- Leads filtered air from a needle valve down to a vacuum pump's end cover, and alone carries the valve.
- Lower fitting: compression type for 4 mm tube. Its tube stop is the datum, and "up" is the way the tube leaves it, 3.3° off vertical to one side.
- Upper fitting: the same type, with its tube stop 49 mm behind and 95 mm above the datum. There the tube runs backward and rises at 7°.
- The nuts need 10 mm of straight tube at each end.
- Cooling fins stand 8 mm behind the lower tube axis, up to 63 mm above the datum.
- Valve and upper fitting weigh 27 g. The pump shakes at 47 Hz and the line must not resonate.
- 3,000 a year.

With 27 g on its free end the tube is a spring, and its stiffness decides the material. Steel tube, 4 mm outside with a 1 mm wall, should swing at about 62 Hz. The same tube in copper, with little more than half the stiffness, would fall to 62 × √(120/205) = 47 Hz, right on the pump's speed. The 62 Hz is an estimate and needs a tap test.

The path is three straight legs in one plane, joined by bends of 24° and 59°. The first leg stays straight for 48 mm and the gentle bend follows, so the tube clears the fins before it turns back over them.

Both bends have a 36 mm radius, so one tool makes them. At nine tube diameters the thick wall does not flatten. The ends keep 48 and 14 mm straight for the nuts. Paint protects the steel.

CAD program (build123d, mm):

```python
"""Ballast tube."""

from build123d import *

TUBE_D, TUBE_WALL, TUBE_BEND = 4, 1, 36
TUBE_LEGS = [(56, 90), (38, 66), (34, 7)]  # length, slope


def tube_corners():
    points = [Vector()]
    for length, slope in TUBE_LEGS:
        points.append(points[-1] + Vector(0, length, 0).rotate(Axis.X, slope))
    return points


with BuildPart() as tube:
    with BuildLine():
        FilletPolyline(tube_corners(), radius=TUBE_BEND)
    with BuildSketch():
        Circle(TUBE_D / 2)
        Circle(TUBE_D / 2 - TUBE_WALL, mode=Mode.SUBTRACT)
    sweep()

result = tube.part
```
